Design the right half of a small solar robot's gearbox body, 100,000 a year; it must hold the drive alone while a child fits the left half. In mm (rearward, upward) from the output shaft, with depths from the mid-plane, it carries: the shaft gear's 6 mm hub at (0, 0); 3.8 mm crank axles with 3 mm tips, 2.2 mm long, at (±10, 0), each loaded with up to 15 N at depth 32 and 13 N at 19; 3 mm arm pegs at (3, 14.6) and (11.4, 12.8); 1.5 mm gear pins at (2.7, 10.9) and (-5.3, 8.2), ending at depths 11.6 and 5, with gears from 9 and 2.1; and a level 6 x 12 motor, front at (10.3, 10.9), depth 2.2. It also meets the left half's 2.6 mm pegs at (16.6, 16.8), (-8, -6.2) and (16.1, 4.6), a 4.2 mm wide clip on a 3.2 mm bar at (-1.9, 21.6), whose toe rests on the body at (-5.5, 18.3), a nose block's 3.6 mm sockets at (-17, 0.2) and (-16.5, 8.2), a 9 mm wheel bore at (24.4, 13.1) facing 30 degrees upward, and two 0.8 mm leads entering there.

Since this half must hold everything by itself, each part gets its own grip. The gear pins press into ribbed sockets. The motor lies in a trough open towards the mid-plane: one rib takes its bush, a saddle with two crush ribs grips the can, and a spine stops its tail. The leads are pinched in a 0.65 mm slot in the hollow neck, below the seam, so the other half cannot trap them.

The axle load is the hard one: 15 N acting 17 mm outside the wall. Each axle gets a plain seat 4.6 mm deep, and ribs further in only keep it from falling out.

I mould it in ABS, which is tough and takes crushed ribs well. Walls are 1.4 mm with 1.5 degrees of draft. Bores run across the body, so they follow the mould's pull. A window between the hinge lugs lets the mould reach their inner faces. The two low posts are joined to the wall by webs, because a narrow gap there would need a thin fin of steel.

The vents on the top follow the mould's pull too. Their four ridges, 0.2 mm high, run in to the mid-plane, three of them under the raised plate. If they began 5 mm from the mid-plane, their inner ends would hook 0.2 mm into the outer mould half as it draws off sideways. I ask the left half's designer to run its ridges in to the mid-plane likewise, 5 mm further, so that the halves match.

CAD program (build123d, mm):

```python
"""Right shell. Holds the gear pins, the motor and the leads by itself, so that nothing strays while the left shell goes on.

X runs to the rear, Y up, and Z = 0 is the mid-plane (the seam). The output shaft is at X 0, Y 13.
The shell is drawn as a left one, toward +Z, and mirrored at the end."""

import functools
import math
from build123d import *

PEG_PLAY = 0.3
CRUSH, PRESS, RIB_STEP_L = 0.2, 0.06, 0.5  # interference over the ribs' crests, and over the step that leads up to them
PRESS_SHARE = 0.015  # of a thin peg's size, where that makes a lower step
CRUSH_RIBS, CRUSH_ANGLE, GRIP_L = 3, 60, 2
SLIP = 0.05  # play of a part that is only located
SEAT = 0.1  # play of a plain seat that bears a load
RUN = 0.2  # play of moulded pivots
FLOAT = 0.15  # end float at each face
LEAD_IN = 0.3
DRAFT, RIB_DRAFT, RIB_T = 1, 0.6, 1
PEG_D, PLUG_L, SEAT_L = 3, 3.1, 2.9
AXLE_Z = 13
CRANK_SPAN = 20
HUB_D = 6
JOURNAL_Y = 11.5
LAND_D = 5.6
PIVOT_D = 4
AXLE_SEAT_L = 4.6
AXLE_TIP_L = 2.2
HALF_W, WALL, SHELL_DRAFT, EDGE_R, SEAM_BEVEL = 14.5, 1.4, 1.5, 0.5, 0.2
NOSE, NOSE_R = (-0.8, 17.9), 13.8
TOP_SLOPE, TOP_L = 10, 22.6
REAR_LEAN, REAR_L, CORNER_R = 30, 15.3, 0.5
UNDER_SLOPE, CHIN_LEAN = 41, 23
BELLY_Z, BELLY_R = 3.5, 3
PAD_D, PAD_H, MIDDLE_PAD_D = 6.8, 0.3, 10.2
SOCKET_D, SOCKET_FLOOR, AXLE_BOSS_D, JOURNAL_BOSS_D = 5.2, 1.2, 6, 8.4
SHOULDER, SHOULDER_SPAN, SHOULDER_FALL = (3, 27.6), 8.6, 12
PORT, PORT_D, PORT_L, PORT_RING_D = (16.6, 29.8), 2, 6, 4
LOW_POSTS = [(-8, 6.8), (16.1, 17.6)]
POST_D = 4.8
POST_PEG_D = 2.6
TIE_L, TIE_SHARE = 1.9, 0.9  # webs to the wall: length at the rear axle's boss, and width as a share of a low post's
NECK_DROP, NECK_D, NECK_H, NECK_WALL, CROSS_L, CROSS_W = 10.7, 9, 4, 1.2, 6.2, 2
HINGE, LUG_R, LUG_BASE, LUG_GAP, LUG_T = (-1.9, 34.6), 2.7, 6.4, 4.4, 2.2
LUG_DIMPLE_D, LUG_DIMPLE_L = 2.8, 1.2
BAR_D, WINDOW_L, TOE_RIB_H = 3.2, 9.5, 1.4
RELIEF = [
    (0.5, [(15.4, 6), (19.8, 11.8), (19.9, 10.2), (20.3, 10.4), (22.2, 12.6)]),  # chevron
    (0.8, [(11.5, 3.6), (12, 4.2), (16.5, 4.2), (17, 3.6)]),  # plate
    (0.8, [(19, 6.6), (22.1, 6.6)]),  # rear step
]
VENT_FROM, VENT_PITCH, VENT_COUNT, VENT_W, VENT_H, VENT_OUT = 11.1, 0.6, 4, 0.3, 0.2, 9.9  # ridges run from the seam out to there, as an inner end would hook into the mould
LINE_W, LINE_DEPTH, GILL_PITCH = 0.45, 0.25, 0.8
SIDE_LINES = [((13.6, 30.2), 194, 5.1), ((8.8, 29.1), 260, 2), ((22.9, 27), 221, 4.5), ((25.4, 22.2), 221, 0.9)]  # start, direction, length
GILLS = [((19.9, 28.7), 4, 3.2), ((-5.5, 18.8), 3, 2)]  # first end, count, length
HATCH, HATCH_W, HATCH_L = (22.5, 26.5), 4.5, 5
MODULE, PINION_TEETH, WHEEL_TEETH, OUTPUT_TEETH = 0.5, 9, 25, 30
PIN_D = 1.5
PIN_STARTS = (-11.6, -5)
PIN_BOSS_D = 3.6
SECOND_PIN_ANGLE, FIRST_PIN_ANGLE = 123, 19  # from the output shaft, and from the second pin
SECOND_FROM = -2.1
CROWN_FROM = -9
MOTOR_D = 6
MOTOR_L = 12
MOTOR_FROM = 7.6
MOTOR_Y = 2.2
BUSH_D = 2.2
BUSH_RIB_AT, BUSH_RIB_W, SADDLE_AT, SADDLE_W, SPINE_L, TAIL_GAP = 7, 6, 13.7, 10, 8.4, 1.6
FRONT, FRONT_LEAN = (-17, 13.2), 3.5
BLOCK_L = 6
STUB_D = 3.6
STUB_HEIGHTS = (0, 8)
TOE_ANGLES = (112, 107)
LEAD_GRIP = 0.65
LEAD_FUNNEL = 1.4


def tan(angle):
    return math.tan(math.radians(angle))


def polar(start, length, angle):
    return (start[0] + length * math.cos(math.radians(angle)), start[1] + length * math.sin(math.radians(angle)))


AXLE = (0, AXLE_Z)
CRANKS = [(-CRANK_SPAN / 2, AXLE_Z), (CRANK_SPAN / 2, AXLE_Z)]
SHOULDERS = [SHOULDER, polar(SHOULDER, SHOULDER_SPAN, -SHOULDER_FALL)]
SECOND_PIN = polar(AXLE, MODULE * (PINION_TEETH + OUTPUT_TEETH) / 2, SECOND_PIN_ANGLE)
FIRST_PIN = polar(SECOND_PIN, MODULE * (PINION_TEETH + WHEEL_TEETH) / 2, FIRST_PIN_ANGLE)
CREST = polar(NOSE, NOSE_R, 90 + TOP_SLOPE)
TOP_REAR = polar(CREST, TOP_L, TOP_SLOPE)
NECK = polar(TOP_REAR, NECK_DROP, REAR_LEAN - 90)
FLARE = HALF_W * tan(SHELL_DRAFT)
INNER_Y = HALF_W - WALL
PAD_Y = HALF_W + PAD_H
SHANK_D = PIVOT_D - RUN
AXLE_BOSS_Y = PAD_Y - AXLE_SEAT_L - AXLE_TIP_L
LOW = (Align.CENTER, Align.CENTER, Align.MIN)
HIGH = (Align.CENTER, Align.CENTER, Align.MAX)


def level(z):
    return Plane.XY.offset(z)


def facing(point, angle):
    """A plane across the seam that looks along angle; its x lies in the seam, its y points out to the side."""
    return Plane(origin=point, x_dir=polar((0, 0), 1, angle + 90), z_dir=polar((0, 0), 1, angle))


def body_outline(grow=0):
    """The body's side face, or that outline grown all round."""
    tail = polar(TOP_REAR, REAR_L, REAR_LEAN - 90)
    chin = polar(NOSE, NOSE_R, 180 + CHIN_LEAN)
    belly_rear = (tail[0] - (tail[1] - BELLY_Z) / tan(UNDER_SLOPE), BELLY_Z)
    belly_front = (chin[0] + (chin[1] - BELLY_Z) * tan(CHIN_LEAN), BELLY_Z)
    with BuildSketch() as outline:
        with BuildLine():
            Polyline(chin, belly_front, belly_rear, tail, TOP_REAR, CREST)
            RadiusArc(CREST, chin, -NOSE_R)
        make_face()
        fillet(outline.vertices().group_by(Axis.Y)[0], BELLY_R)
        if grow > 0:
            fillet(outline.vertices().sort_by(Axis.X)[-2:], CORNER_R)
        if grow:
            offset(amount=grow, kind=Kind.INTERSECTION)
    return outline.sketch


def top_window():
    """The opening between the hinge lugs, which lets the mould reach their inner faces."""
    with BuildPart() as window:
        with BuildSketch():
            with Locations(Location(HINGE, TOP_SLOPE) * Pos(-LUG_BASE / 2, -LUG_R - WALL - EDGE_R)):
                Rectangle(WINDOW_L, 3 * LUG_R + WALL, align=(Align.MIN, Align.MIN))
        extrude(amount=LUG_GAP / 2, both=True)
    return window.part


def neck_room():
    """The hollow neck, where the leads lie slack, and the cross slot in its end. The slot's side arm grips both leads, well below the seam."""
    with BuildPart() as room:
        with BuildSketch(facing(NECK, REAR_LEAN).offset(NECK_H - NECK_WALL)):
            Circle(NECK_D / 2 - NECK_WALL)
        extrude(amount=-NECK_H - WALL / 2)
        with BuildSketch(facing(NECK, REAR_LEAN).offset(NECK_H - 2 * NECK_WALL)):
            Rectangle(CROSS_L, CROSS_W)
            Rectangle(LEAD_GRIP, CROSS_L)
            Polygon((-CROSS_W / 2, CROSS_W / 4), (CROSS_W / 2, CROSS_W / 4), (LEAD_GRIP / 2, LEAD_FUNNEL), (-LEAD_GRIP / 2, LEAD_FUNNEL), align=None)
        extrude(amount=2 * NECK_WALL + FLARE)
    return room.part


def panel_lines():
    with BuildSketch() as lines:
        strokes = list(SIDE_LINES)
        for first, count, length in GILLS:
            strokes += [(polar(first, k * GILL_PITCH, REAR_LEAN - 90), 180 + UNDER_SLOPE, length) for k in range(count)]
        for start, angle, length in strokes:
            with Locations(Location(start, angle)):
                Rectangle(length, LINE_W, align=(Align.MIN, Align.CENTER))
        corner = polar(HATCH, HATCH_W, REAR_LEAN - 90)
        Polygon(HATCH, polar(HATCH, HATCH_L, 180 + UNDER_SLOPE), polar(corner, HATCH_L, 180 + UNDER_SLOPE), corner, align=None)
        with Locations(PORT):
            Circle(PORT_RING_D / 2)
    return lines.sketch


def spigot(d, length):
    """A round peg along -Z, with a lead-in at its end z = 0."""
    with BuildPart() as peg:
        Cylinder(d / 2, length, align=HIGH)
        chamfer(peg.edges().sort_by(Axis.Z)[-1], LEAD_IN)
    return peg.part


def mouth(d, lead_in=LEAD_IN):
    """The lead-in of a bore that runs along +Z from z = 0."""
    with BuildPart() as cone:
        Cone(d / 2 + lead_in, d / 2 - lead_in, 2 * lead_in, align=LOW)
    return cone.part


def crush_ribs(across, count=CRUSH_RIBS, turn=0):
    """Sharp ribs round a peg of this size, which flattens their crests as it goes in."""
    with BuildSketch() as ribs:
        with PolarLocations((across - CRUSH) / 2, count, turn):
            Polygon((0, 0), *((2 * CRUSH, side * 2 * CRUSH * tan(CRUSH_ANGLE / 2)) for side in (-1, 1)), align=None)
    return ribs.sketch


def rib_lead(across, length):
    """Cuts the ribs back over the first length of a socket, where they only guide the peg, and leads up to their crests by a step."""
    guide_r, step_r, step_end = (across + SLIP) / 2, (across - min(PRESS, PRESS_SHARE * across)) / 2, length + RIB_STEP_L
    with BuildPart() as lead:
        with BuildSketch(Plane.XZ):
            Polygon((0, 0), (guide_r, 0), (guide_r, length - LEAD_IN / 2), (step_r, length), (step_r, step_end), (step_r - CRUSH / 2, step_end + CRUSH), (0, step_end + CRUSH), align=None)
        revolve(axis=Axis.Z)
    return lead.part


def socket(d, depth, turn=90, ribs=CRUSH_RIBS, grip=GRIP_L):
    """The room of a socket for a round peg, along +Z from its mouth at z = 0. The ribs grip over its last length."""
    with BuildPart() as room:
        with BuildSketch():
            Circle((d + PEG_PLAY) / 2)
            add(crush_ribs(d, ribs, turn), mode=Mode.SUBTRACT)
        extrude(amount=depth)
        add(rib_lead(d, depth - grip))
        add(mouth(d + PEG_PLAY, LEAD_IN - PEG_PLAY / 3))
    return room.part


def drafted_post(d, start):
    """A boss that hangs from the side wall and ends with diameter d at the height start."""
    length = INNER_Y - start
    with BuildPart() as post:
        with Locations((0, 0, start)):
            Cone(d / 2, d / 2 + length * tan(RIB_DRAFT), length, align=LOW)
    return post.part


def drafted_rib(length, start, thick=RIB_T):
    """A rib along X that hangs from the side wall, thick at its free edge at the height start."""
    height = INNER_Y - start
    grow = 2 * height * tan(RIB_DRAFT)
    with BuildPart() as rib:
        with BuildSketch():
            Rectangle(length + grow, thick + grow)
        extrude(amount=height, taper=RIB_DRAFT)
    return Pos(0, 0, INNER_Y) * Rot(180, 0, 0) * rib.part


def low_ties(d):
    """Webs that join the two low posts, of diameter d, fully to the wall, so that no slit is left for a fin of the mould."""
    with BuildPart() as ties:
        for post, way in zip(LOW_POSTS, ((180 + CHIN_LEAN + 270) / 2, UNDER_SLOPE - 90)):
            with Locations(Location(post, way) * Pos(d / 2, 0)):
                add(drafted_rib(d, 0, TIE_SHARE * d))
        extrude(body_outline(FLARE - WALL / 2), INNER_Y, taper=SHELL_DRAFT, mode=Mode.INTERSECT)
    return ties.part


@functools.cache
def shell_blank():
    """What both shells share, drawn as the left one."""
    top = Plane(origin=polar(CREST, FLARE, 90 + TOP_SLOPE), x_dir=polar((0, 0), 1, TOP_SLOPE), z_dir=(*polar((0, 0), 1, 90 + TOP_SLOPE), tan(SHELL_DRAFT)))
    with BuildPart() as shell:
        extrude(body_outline(FLARE), HALF_W, taper=SHELL_DRAFT)
        fillet(shell.edges().group_by(Axis.Z)[-1], EDGE_R)
        chamfer(shell.edges().group_by(Axis.Z)[0], SEAM_BEVEL)

        # Raised plate, chevron and vents on the top
        for height, points in RELIEF:
            with BuildSketch(top.offset(height)):
                Polygon((points[0][0], WALL), *((along, -out) for along, out in points), (points[-1][0], WALL), align=None)
            extrude(amount=-height - WALL / 2, dir=top.z_dir)
        with BuildSketch(top.offset(VENT_H)):
            with Locations(*((VENT_FROM + k * VENT_PITCH, WALL) for k in range(VENT_COUNT))):
                Rectangle(VENT_W, WALL + VENT_OUT, align=(Align.CENTER, Align.MAX))
        extrude(amount=-VENT_H - WALL / 2)

        # Neck, and the two stubs for the front block
        with Locations(facing(NECK, REAR_LEAN).offset(NECK_H)):
            add(spigot(NECK_D, NECK_H + WALL / 2))
        with Locations(*(facing(polar(FRONT, h, 90 - FRONT_LEAN), 180 - FRONT_LEAN).offset(-FLOAT) for h in STUB_HEIGHTS)):
            add(spigot(STUB_D, BLOCK_L))
        with Locations(facing(NECK, REAR_LEAN).offset(NECK_H) * Rot(-DRAFT, 0, 0)):
            Box(2 * NECK_D, 2 * NECK_D, 1, align=LOW, mode=Mode.SUBTRACT)
        split(bisect_by=Plane.XY)

        # Hinge lug, window and cross bar
        with BuildSketch(level(LUG_GAP / 2)):
            with Locations(Location(HINGE, TOP_SLOPE)):
                Circle(LUG_R)
                Polygon((-LUG_BASE / 2, -LUG_R - FLARE), (LUG_BASE / 2, -LUG_R - FLARE), (LUG_R, 0), (-LUG_R, 0), align=None)
        extrude(amount=LUG_T)
        extrude(body_outline(FLARE - WALL), INNER_Y, taper=SHELL_DRAFT, mode=Mode.SUBTRACT)
        add(top_window(), mode=Mode.SUBTRACT)
        with Locations(Pos(*HINGE) * Rot(180, 0, 0)):
            add(spigot(BAR_D, LUG_GAP / 2))
        with Locations((*HINGE, LUG_GAP / 2 + LUG_T)):
            Cylinder(LUG_DIMPLE_D / 2, LUG_DIMPLE_L, align=HIGH, mode=Mode.SUBTRACT)

        # Pads outside; bosses, the journal and the rib under the clip's toe inside
        with BuildSketch(level(HALF_W)):
            with Locations(CRANKS[1], SHOULDERS[0]):
                Circle(PAD_D / 2)
            with Locations(CRANKS[0], SHOULDERS[1]):
                Circle(LAND_D / 2)
            with Locations(AXLE):
                Circle(MIDDLE_PAD_D / 2)
        extrude(amount=PAD_H)
        with Locations(*SHOULDERS):
            add(drafted_post(SOCKET_D, PAD_Y - PLUG_L - FLOAT - SOCKET_FLOOR))
        with Locations(*CRANKS):
            add(drafted_post(AXLE_BOSS_D, AXLE_BOSS_Y))
        with Locations(Location(CRANKS[1], UNDER_SLOPE - 90) * Pos(AXLE_BOSS_D / 2, 0)):
            add(drafted_rib(TIE_L, AXLE_BOSS_Y, PEG_D))
        with Locations(AXLE):
            add(drafted_post(JOURNAL_BOSS_D, JOURNAL_Y))
        with Locations(Location(NOSE, sum(TOE_ANGLES) / 2) * Pos(NOSE_R - WALL, 0)):
            add(drafted_rib(TOE_RIB_H + RIB_T / 2, SEAM_BEVEL))

        # Lead room, journal and panel lines
        add(neck_room(), mode=Mode.SUBTRACT)
        with Locations((*AXLE, PAD_Y)):
            CounterSinkHole((HUB_D + RUN) / 2, (HUB_D + RUN) / 2 + LEAD_IN, PAD_Y - JOURNAL_Y, 90)
        extrude(level(HALF_W) * panel_lines(), -LINE_DEPTH, dir=(0, 0, 1), mode=Mode.SUBTRACT)
    return shell.part


def side_holes():
    """The port, and the sockets of arm pegs and axle pins. An axle pin bears in a plain seat; the ribs behind that only keep it in."""
    seat_r = (SHANK_D + SLIP) / 2
    with BuildPart() as holes:
        with Locations((*PORT, HALF_W)):
            Cone(PORT_D / 2 - PORT_L * tan(DRAFT), PORT_D / 2, PORT_L, align=HIGH)
        with Locations(*(Pos(*p, PAD_Y) * Rot(180, 0, 0) for p in SHOULDERS)):
            add(socket(PEG_D, PLUG_L + FLOAT))
        with Locations(*(Pos(*p, PAD_Y) * Rot(180, 0, 0) for p in CRANKS)):
            Cone(seat_r + AXLE_SEAT_L * tan(RIB_DRAFT), seat_r, AXLE_SEAT_L, align=LOW)
            add(mouth(SHANK_D + SEAT))
            with Locations((0, 0, AXLE_SEAT_L - LEAD_IN)):
                add(socket(PEG_D, AXLE_TIP_L + LEAD_IN, turn=0))
    return holes.part


def motor_bed(d, start, length):
    """A trough for a part of the motor, open toward the seam; start is measured from the first gear pin."""
    with BuildPart() as bed:
        with BuildSketch(facing(FIRST_PIN, 0).offset(start)):
            with Locations((0, MOTOR_Y)):
                Circle(d / 2)
                Rectangle(d, MOTOR_Y, align=(Align.CENTER, Align.MAX))
        extrude(amount=length)
    return bed.part


def mirrored(part):
    with BuildPart() as other:
        mirror(part, about=Plane.XY)
    return other.part


with BuildPart() as shell:
    add(shell_blank())
    for pin, boss_end, start in zip((FIRST_PIN, SECOND_PIN), (-CROWN_FROM, FLOAT - SECOND_FROM), PIN_STARTS):
        with Locations(pin):
            add(drafted_post(PIN_BOSS_D, boss_end))
        with Locations((*pin, boss_end)):
            add(socket(PIN_D, -start - boss_end), mode=Mode.SUBTRACT)
    with Locations(PORT, *LOW_POSTS):
        add(drafted_post(POST_D, 0))
    add(low_ties(POST_D))

    # Motor cradle: bush rib, saddle with a crush rib at each side, and spine with the tail stop
    for at, width in ((BUSH_RIB_AT, BUSH_RIB_W), (SADDLE_AT, SADDLE_W)):
        with Locations(Location(polar(FIRST_PIN, at, 0), 90)):
            add(drafted_rib(width, 0))
    with Locations(polar(FIRST_PIN, SADDLE_AT + SPINE_L / 2, 0)):
        add(drafted_rib(SPINE_L, MOTOR_Y + TAIL_GAP))
    add(motor_bed(MOTOR_D + SEAT, MOTOR_FROM - SLIP, MOTOR_L + FLOAT), mode=Mode.SUBTRACT)
    add(motor_bed(BUSH_D + SLIP, BUSH_RIB_AT - RIB_T, 2 * RIB_T), mode=Mode.SUBTRACT)
    extrude(Location((*polar(FIRST_PIN, SADDLE_AT, 0), LEAD_IN)) * crush_ribs(MOTOR_D, 2, 90), MOTOR_Y + MOTOR_D / 2, dir=(0, 0, 1))

    core_r = (POST_PEG_D - CRUSH - SLIP) / 2
    for post, depth in [(PORT, HALF_W - PORT_L - WALL)] + [(post, INNER_Y) for post in LOW_POSTS]:
        with Locations(post):
            add(socket(POST_PEG_D, SEAT_L), mode=Mode.SUBTRACT)
        with Locations((*post, SEAT_L)):
            Cone(core_r, core_r - (depth - SEAT_L) * tan(DRAFT), depth - SEAT_L, align=LOW, mode=Mode.SUBTRACT)
    add(side_holes(), mode=Mode.SUBTRACT)

result = mirrored(shell.part)
```
